Between the two bearings of each track wheel, the inner rings need a distance piece on the fixed axle. Four a robot, 100 a year.

- Bearings: 6001, bore 12 mm, inner ring 17.1 mm outside; facing sides 20 mm apart.
- Axle: 11.99 mm, with a 1 mm chamfer on its end. It is pushed through last, when bearings and distance piece are already shut inside the hub and out of sight.
- Around it: a sleeve with a 24 mm bore that turns with the wheel at 160 rpm.

The piece stands still and must not touch the outer rings or the seals. It carries side thrust of up to 150 N. The problem to solve is blind assembly: if the piece sags, the axle will catch on it.

Blind assembly decides the shape. A thin tube just larger than the axle would drop inside the 24 mm sleeve, and the axle would hit its end. So the spacer nearly fills the sleeve: 23.6 mm outside, which lets it sag only 0.2 mm, or 0.3 mm with the sleeve's own play. With its 12.2 mm bore, its edge then stands at most about 0.2 mm into the axle's path, and the axle's 1 mm chamfer lifts it.

At full diameter the ends would rub on the outer rings. A 3.8 mm chamfer at each end narrows the faces to 16 mm, inside the 17.1 mm inner ring. The remaining face is about 84 mm², so 150 N gives under 2 MPa.

The length is 20 mm, to match the bearings' distance. All of it is plain turning from 6061 bar, with no fastening. In service the axle holds the piece to about 0.1 mm of centre, which leaves half of its 0.2 mm gap to a turning sleeve that runs true; the sleeve's own play of 0.09 mm can use up nearly all the rest.

CAD program (CadQuery, mm):

```python
"""Inner spacer. Its ends narrow, to touch the inner rings only."""

import cadquery as cq

TRACK_Y = 175
WHEEL_T = 25
BEARING_W = 8
PILOT = 3
WHEEL_IN, WHEEL_OUT = TRACK_Y - WHEEL_T / 2, TRACK_Y + WHEEL_T / 2
AXLE_NECK = 16
SPACER_BORE = 12.2
OUTER_SPACER_BORE = 24
INNER_SPACER_D = OUTER_SPACER_BORE - 0.4  # so it stays in line with the bearings until the axle comes
INNER_SPACER_EDGE = (INNER_SPACER_D - AXLE_NECK) / 2
BEARING_IN, BEARING_OUT = WHEEL_IN - BEARING_W, WHEEL_OUT + PILOT
MID_SPACER = BEARING_OUT - BEARING_IN - 2 * BEARING_W
outside = INNER_SPACER_D
bore = SPACER_BORE
length = MID_SPACER
edge = INNER_SPACER_EDGE

ring = (
    cq.Workplane("XY")
    .circle(outside / 2)
    .extrude(length)
    .edges("%CIRCLE")
    .chamfer(edge)
    .faces(">Z")
    .workplane()
    .hole(bore)
)

result = ring
```
